- Connects the customer's water pipe to the end of a cooling coil on a vacuum pump.
- Customer's side: 3/8 inch NPT female, pointing straight out from the pump.
- Pump wall: steel, 820 mm outside diameter. The fitting stands on it.
- Coil: copper tube, 12.7 mm outside, wound against the wall. Its end runs off straight, so at the fitting's axis the tube's centre is 10.5 mm off the wall and the tube is 8° from square to that axis. It stops 6 mm short of the axis.
- The next turn of tube comes to about 40 mm from the fitting's axis.
- Loads: 4 bar of water, and the installer's wrench on the pipe.
- Four per pump, 240 a year.

The tube arrives 8° off square because it leaves a round wall in a straight line. Drilling the socket at that same 8° lets the fitting stand upright on the wall, so the port points straight out.

Hexagon bar, 27 mm across flats, suits both jobs. One flat takes the 12.9 mm socket, and the others take a spanner that holds the fitting while the pipe is tightened, which spares the brazed joints. The brass turns cleanly, resists water and brazes to copper and steel.

The socket's centre meets the axis 10.5 mm above the foot. At the flat, where the slant brings it lowest, about 2 mm of metal remains below it.

The outer 16 mm is turned to 25 mm, which leaves about 4 mm round the mouth of the thread. The 14.7 mm drill goes 34 mm deep and breaks into the socket, so water turns the corner inside one solid piece. The mouth is 42 mm off the wall.

The model, in FreeCAD:

```python
"""Water fitting."""

import math

import FreeCAD as App
import Part
from FreeCAD import Vector

BRAZE_GAP = 0.1
TUBE_D = 12.7
FITTING_AF = 27
FITTING_L = 42
NOSE_D = 25
NOSE_L = 16
SOCKET_Z = 10.5
SOCKET_TILT = 8
PORT_D = 17.06
PORT_TAPER = 1 / 16
PORT_CORE = 14.7
PORT_DEPTH, PORT_DRILL = 12, 34
PORT_END_D = PORT_D - PORT_TAPER * PORT_DEPTH  # the thread is cut with its taper, and drawn plain at its small end


def hexagon(af, low, high):
    r = af / 2 / math.cos(math.pi / 6)
    points = [Vector(r * math.cos(i * math.pi / 3), r * math.sin(i * math.pi / 3), low) for i in range(6)]
    face = Part.Face(Part.makePolygon(points + points[:1]))
    return face.extrude(Vector(0, 0, high - low))


def drill_point(d):
    """The cone that a drill leaves beyond the end of its hole."""
    return Part.makeCone(0, d / 2, 0.3 * d, Vector(0, 0, -0.3 * d))


SOCKET = App.Placement(
    Vector(0, 0, SOCKET_Z), App.Rotation(Vector(1, 0, 0), 90 + SOCKET_TILT)
)  # z points out along the tube

fitting = hexagon(FITTING_AF, 0, FITTING_L - NOSE_L)
nose = Part.makeCylinder(NOSE_D / 2, NOSE_L - 1, Vector(0, 0, FITTING_L - NOSE_L))
nose_end = Part.makeCone(NOSE_D / 2, NOSE_D / 2 - 1, 1, Vector(0, 0, FITTING_L - 1))
fitting = fitting.fuse(nose.fuse(nose_end)).removeSplitter()

fitting = fitting.cut(Part.makeCylinder(PORT_END_D / 2, PORT_DEPTH, Vector(0, 0, FITTING_L - PORT_DEPTH)))
fitting = fitting.cut(Part.makeCylinder(PORT_CORE / 2, PORT_DRILL, Vector(0, 0, FITTING_L - PORT_DRILL)))
fitting = fitting.cut(drill_point(PORT_CORE).translated(Vector(0, 0, FITTING_L - PORT_DRILL)))

socket_point = drill_point(TUBE_D + 2 * BRAZE_GAP)
socket_bore = Part.makeCylinder(TUBE_D / 2 + BRAZE_GAP, FITTING_AF)
for tool in (socket_point, socket_bore):
    fitting = fitting.cut(tool.transformed(SOCKET.toMatrix()))

result = fitting.removeSplitter()
Part.show(result)
```
